Inside the boom of a pipe-handling arm, a hydraulic cylinder pushes against a pair of these, one on each side of its eye. The eye is 50 mm wide and turns on a 50 mm pin. The pair is carried by the boom's foot tube, 120 mm in outside diameter. With the tube's axis as datum, the pin lies 130 mm forward and 195 mm up. The cylinder thrusts with up to 258 kN, shared by the two, always within 11° of the line from tube to pin. The boom's front plate passes 80 mm in front of the tube's axis and 73 mm in front of the pin's. Sixty are needed each year. One pin passes through both, so they must end up in line across the boom.

The thrust runs nearly along the line from tube to pin, so a flat plate drawn taut round both is enough. I cut its outline from S355 plate by plasma.

Each lug carries 129 kN. At 25 mm thick the pin bears with 129,000 / (50 × 25) = 103 MPa. A radius of 55 round the eye leaves 60 mm of width beside the pin, or 86 MPa. At 11° the sideways share bends the lug where it leaves the tube, by roughly 50 MPa.

Round the tube the radius is 78, which stays just behind the front plate and leaves a ring of nearly 18 mm for the weld. The tube's hole is 0.4 mm over size, so the lug slides on before welding. Plasma can't hold that through 25 mm, so the hole is cut small and milled to 120.4 mm.

The eye is bored in line with its partner only after welding, since heat moves the plates. Two drilled 6.6 mm holes hold the lug on the mill and in the welding jig.

The model, in build123d:

```python
"""Foot lug, in the arm's side view: x runs rearward and y up, with the foot tube's axis at (300, 940); the thickness runs along z."""

from math import acos, atan2, cos, degrees, dist, radians, sin
from build123d import *

WELD_GAP = 0.4  # a hole is this much larger than the boss welded into it
BORE_LEAD = 0.5
JIG_D = 6.6  # holes by which a plate is held on the mill and in the welding jig
FOOT = (300, 940)
PIN_D = 50
LUG_T = 25
BOOM_TUBE_D = 120
RING_R = 78
STICK_ANCHOR = (170, 1135)


def polar(r, angle, centre=(0, 0)):
    return centre[0] + r * cos(radians(angle)), centre[1] + r * sin(radians(angle))


def heading(a, b):
    return degrees(atan2(b[1] - a[1], b[0] - a[0]))


def closed(bends):
    """The face inside a chain of (entry, crown, exit) arcs and plain corners, joined by straight lines."""
    edges = []
    for (entry, crown, leave), (following, _, _) in zip(bends, bends[1:] + bends[:1]):
        if crown:
            edges.append(Edge.make_three_point_arc(entry, crown, leave))
        if dist(leave, following) > 1e-6:
            edges.append(Edge.make_line(leave, following))
    return Face(Wire(edges))


def wrap(*circles):
    """A plate outline drawn taut round circles (x, y, radius), anticlockwise; radius 0 is a corner, a negative one a hollow."""
    normals = [heading(a, b) - degrees(acos((a[2] - b[2]) / dist(a[:2], b[:2]))) for a, b in zip(circles, circles[1:] + circles[:1])]
    bends = []
    for (x, y, r), entry, leave in zip(circles, normals[-1:] + normals[:-1], normals):
        sweep = (leave - entry) % 360 - 360 * (r < 0)
        bends.append((polar(r, entry, (x, y)), r and polar(r, entry + sweep / 2, (x, y)), polar(r, leave, (x, y))))
    return closed(bends)


def half_section(profile):
    """The face of a turned piece's (radius, z) profile, in the XZ plane."""
    return Face(Wire.make_polygon([(r, 0, z) for r, z in profile]))


def drill(points, d, z, depth=None, up=False):
    """Holes along z from the face at z, downward unless up; through if no depth is given."""
    with Locations(*[Pos(x, y, z) * Rot(180 * up, 0, 0) for x, y in points]):
        Cylinder(d / 2, depth or 1000, align=(Align.CENTER, Align.CENTER, Align.MAX), mode=Mode.SUBTRACT)


def bore(points, d, z, floor=0, up=False):
    """Machined bores between the face at z and floor, with a lead-in at each open end; a floor other than 0 is blind."""
    r, s = d / 2, -1 if up else 1
    end = [(r, floor)] if floor else [(r, BORE_LEAD), (r + BORE_LEAD, 0)]
    for x, y in points:
        revolve(Pos(x, y) * half_section([(0, z), (r + BORE_LEAD, z), (r, z - s * BORE_LEAD), *end, (0, floor)]), Axis((x, y, 0), (0, 0, 1)), mode=Mode.SUBTRACT)


def lug_jig(tube, eye):
    return [polar(RING_R + 15, heading(tube, eye), tube), polar(60, heading(eye, tube), eye)]


tube = FOOT
eye = STICK_ANCHOR

with BuildPart() as lug:
    extrude(wrap((*tube, RING_R), (*eye, 55)), LUG_T)
    drill([tube], BOOM_TUBE_D + WELD_GAP, LUG_T)
    bore([eye], PIN_D, LUG_T)
    drill(lug_jig(tube, eye), JIG_D, LUG_T)

result = lug.part
```
